- One end wall of a floor-standing control console with a sloping desk. Datum: the console's back (x = 0) and the room's floor (z = 0).
- It closes the end of a folded sheet body, whose outline runs from z = 145 up the back to 1,220, forward to x = 35, down the slope to x = 360, z = 1,118, and down the front to 145.
- It holds a snap-in filter fan: cut-out 170 x 150 mm, frame 196 x 176 mm, body 70 mm deep.
- Electrical modules sit in a row inside at z = 889, between x = 24 and 150. The air should pass along them and leave at the far end.
- A door frame takes up the inside from x = 335 forward.
- The wall never has to come off again. 40 a year.

The wall follows the body's outline, so that it covers the edges of the folded sheet and can be welded along the corner. It carries almost no load; 1.5 mm DC01 matches the sheets it joins, and welding similar thicknesses limits burn-through.

What remains to choose is the fan's place. I centre the cut-out at x = 167, z = 920. That is 31 mm above the middle of the module row, so the air blows along it. The fan's frame then reaches from x = 69 to 265, which leaves 70 mm to the door frame and keeps well below the sloping desk.

The fan snaps in, so the plain 170 x 150 mm rectangle needs no screw holes.

The part is flat. The laser cuts outline and opening together, and no folding follows.

CAD program (build123d, mm):

```python
"""Console near side, drawn flat: x runs forward from the console's back, y is the height above the floor, and z = 0 is the wall's inner face."""

from functools import cache
from build123d import *

BOTH = (-1, 1)
CUT = Mode.SUBTRACT
SHEET = 1.52
CLEAR = {3: 3.4, 4: 4.5, 5: 5.5, 6: 6.6, 8: 9, 10: 11, 16: 17.5}  # ISO 273
HAND_HOLE_Z = 705
CON_D = 360
CON_LEG = 145
CON_TOP = 1220
CON_FRONT = 1118
CON_LEDGE = 35
GRILLE_AT = (167, 920)
GRILLE_HOLE = (170, 150)
BUTTON_HOLE = 22.5  # IEC 60947-5-1
INLET_AT = (110, 330)
INLET_HOLE = 56
INLET_SCREW = 30
MAIN_SWITCH_AT = (255, 700)
GUARD_SOCKET_AT = [(165, 480), (205, 480)]
TRUNK_AT, TRUNK_HOLE, TRUNK_SCREWS = (110, HAND_HOLE_Z), (74, 86), (65, 110)  # heavy-duty connector of size 32 B


def corners(dx, dy, centre=(0, 0)):
    return [(centre[0] + a * dx / 2, centre[1] + b * dy / 2) for a in BOTH for b in BOTH]


def discs(spots, d, mode=CUT):
    with Locations(*spots):
        Circle(d / 2, mode=mode)


CON_OUTLINE = [(0, CON_LEG), (0, CON_TOP), (CON_LEDGE, CON_TOP), (CON_D, CON_FRONT)]


@cache
def make_console_side(far):
    with BuildPart() as side:
        with BuildSketch():
            Polygon((CON_D, CON_LEG), *CON_OUTLINE[::-1], align=None)
            with Locations(GRILLE_AT):
                Rectangle(*GRILLE_HOLE, mode=CUT)
            if far:  # for the mains inlet, the main switch and the sockets of robot and guards
                for spot in (INLET_AT, MAIN_SWITCH_AT):
                    discs([spot], INLET_HOLE)
                    discs(corners(2 * INLET_SCREW, 2 * INLET_SCREW, spot), CLEAR[5])
                discs(GUARD_SOCKET_AT, BUTTON_HOLE)
                with Locations(TRUNK_AT):
                    RectangleRounded(*TRUNK_HOLE, 2, mode=CUT)
                    discs(corners(*TRUNK_SCREWS), CLEAR[5])
        extrude(amount=SHEET)
    return side.part


result = make_console_side(False)
```
